The display side of an outdoor instrument head needs a removable cover with a window. Datum: the shoulder on the housing where the cover stops, heights outward on the head's axis.

- Housing: shoulder 101 mm across; O-ring of 2 mm cord in a groove 92.2 mm across, heights 0 to 3; external thread M95 x 1.5 from 3 to 14.
- Inside: electronics 83 mm across, up to height 69.4.
- Window set: glass 78 x 8 mm, gasket 78 x 70 x 2 mm squeezed to 1.6, washer 0.5 mm. A ring with M84 x 1.5 external thread, 7 mm long, holds it from inside; its back lies 4 mm behind the glass.
- In view: everything within 33 mm of the axis, display and keys.
- Front at most at height 100.
- IP65, -20 to 60 °C, knocks; taken off by hand or with a hook spanner.
- 3,000 a year.

A deep, thin-walled cup with grips suits pressure die casting, and 3,000 a year carry the tool. A380 fills such walls well. They are about 4 mm thick and taper by about 2 degrees, so that core and cover part. Threads, seal bore and window seat are turned afterwards.

The seal bore is 95.5 mm. Over the groove this leaves 1.65 mm for a 2 mm cord, a squeeze of 17%. A tapered mouth leads the ring in.

The glass is fitted from inside against a 6 mm lip, so it can't be taken out from the front. The sight opening of 68 mm shows the whole 33 mm radius and flares to 73 mm. At 91 mm long, the cover keeps the window ring 2 mm clear of the electronics.

Round the foot, twelve notches leave lugs for fingers or a hook spanner. Six ribs run on from every second lug.

The part in CadQuery (millimetres):

```python
"""Front cover."""

from math import radians, tan
import cadquery as cq

FINE_P = 1.5
COVER_M = 95
RING_M = 84
RELIEF = 3
DRAFT = 1.5
SLOPE = tan(radians(DRAFT))
DRUM_D = 101
SEAL_BORE = 95.5
SEAL_L = 5
FRONT_L = 91
BARREL_D = 97
FRONT_D = 92
LUG_Z, NOTCH_Z, NOTCH_W, NOTCH_R, NOTCHES = 29, 22, 12.5, 47.8, 12
RIBS, RIB_R, RIB_D, RIB_L = 6, 47.2, 3.2, 26
COVER_THREAD_Z = 15.5
COVER_BORE_Z = 18
ROOM_Z = 21
ROOM_D = 89
SIGHT_D, FLARE_D, LIP = 68, 73, 6
GLASS_T = 8
GASKET_SET = 1.6
SLIP_T = 0.5
RING_T = 3.5
RING_THREAD_L = 7
GLASS_Z = FRONT_L - LIP - GASKET_SET - GLASS_T
RING_Z = GLASS_Z - SLIP_T - RING_T
RING_RUN_OUT = RING_Z + RING_THREAD_L + RELIEF


def turned(*points):
    """Half section through (diameter, z) points, revolved about z."""
    return cq.Workplane("XZ").polyline([(d / 2, z) for d, z in points]).close().revolve()


barrel = turned((0, NOTCH_Z), (BARREL_D, NOTCH_Z), (FRONT_D, FRONT_L), (0, FRONT_L)).faces(">Z").edges().fillet(2)
drum = cq.Workplane("XY").circle(DRUM_D / 2).extrude(LUG_Z, taper=DRAFT)

# the notches between the lugs widen by 1 degree a side towards the front
notch_l = FRONT_L - NOTCH_Z
spread = 2 * notch_l * tan(radians(1))
notch = (
    cq.Workplane("XY", origin=(0, 0, NOTCH_Z))
    .rect(5, NOTCH_W)
    .workplane(offset=notch_l)
    .rect(5 + spread, NOTCH_W + spread)
    .loft(ruled=True, combine=False)
    .val()
)
notches = cq.Workplane("XY").polarArray(NOTCH_R + 5 / 2, 0, 360, NOTCHES).eachpoint(lambda loc: notch.moved(loc))

lip, mouth = FRONT_L - LIP, RING_Z - 2
cover_core, ring_core = COVER_M - FINE_P, RING_M - FINE_P
inside = turned(
    (0, 0), (SEAL_BORE + 0.8, 0), (SEAL_BORE, 0.7), (SEAL_BORE, SEAL_L), (COVER_M, SEAL_L + 0.25),
    (COVER_M, COVER_THREAD_Z), (cover_core, COVER_THREAD_Z), (cover_core, COVER_BORE_Z),
    (cover_core - 2.5, COVER_BORE_Z), (ROOM_D, ROOM_Z),
    (RING_M + 2, mouth - 1), (RING_M, mouth), (RING_M, RING_RUN_OUT), (ring_core, RING_RUN_OUT), (ring_core, lip),
    (SIGHT_D, lip), (SIGHT_D, lip + 1), (FLARE_D, FRONT_L), (0, FRONT_L),
)

# a rib runs on from every second lug
ribs = (
    cq.Workplane("XY", origin=(0, 0, NOTCH_Z))
    .polarArray(RIB_R, 180 / NOTCHES, 360, RIBS)
    .circle(RIB_D / 2 + RIB_L * SLOPE)
    .extrude(RIB_L, taper=DRAFT)
)

result = barrel.union(drum).cut(notches).cut(inside).union(ribs)
```
